Please draw the front cup of an anchor magazine. Eight anchors, 25 mm thick and 3,000 mm long, lie round a shaft on a circle of 105 mm radius, with nuts of 41 mm across flats. They turn with the shaft. Their ends run in two fixed cups, each on an end plate.

Measured from the front end plate, the rear one is 3,340 mm away, and its cup is 130 mm deep. The front end plate is a disc of 336 mm.

A worker takes an anchor out by sliding it forward until its tail leaves the rear cup, then swings it out sideways. But wherever an anchor slides, its nose must never drop out of the front cup. If the anchors shake loose, the cup bears up to half their weight, about 0.5 kN. Stray rock hits it too. Each rig has two, so 240 a year.

The length follows from the sliding. An anchor pushed right back ends 3,340 - 3,000 = 340 mm short of the front plate, so a cup of 340 mm or less would let its nose fall out. I make it 360 mm. Pushed right forward, the anchor's tail clears the rear cup by 3,340 - 130 - 3,000 = 210 mm, enough to swing it out.

The cup is 320 mm across, which leaves 8 mm of end plate outside it for the weld. Inside it measures 312 mm. The nuts' corners turn at a radius of 129 mm, so they pass with 27 mm to spare.

Mild steel S235 of 4 mm stands up to knocks. The cup is laser-cut flat, rolled and seam-welded. A window that spans 50° and is 140 mm long is cut in the flat blank, opposite the seam.

The model, in CadQuery:

```python
"""Long cup."""

import math
import cadquery as cq

CUP_D = 320
CUP_T = 4
BOTH = (-1, 1)


def polar(r, angle):
    return r * math.cos(math.radians(angle)), r * math.sin(math.radians(angle))


def cup(length):
    return cq.Workplane("YZ").circle(CUP_D / 2).circle(CUP_D / 2 - CUP_T).extrude(length)


LONG_CUP_L, CUP_WINDOW, CUP_WINDOW_TURN = 360, (30, 170), 50


def make_long_cup():
    """Rolled from sheet, with a window opposite its seam."""
    wedge = [(0, 0), *(polar(CUP_D, side * CUP_WINDOW_TURN / 2) for side in BOTH)]
    window = (
        cq.Workplane("YZ")
        .workplane(offset=CUP_WINDOW[0])
        .polyline(wedge)
        .close()
        .extrude(CUP_WINDOW[1] - CUP_WINDOW[0])
    )
    return cup(LONG_CUP_L).cut(window)


result = make_long_cup()
```
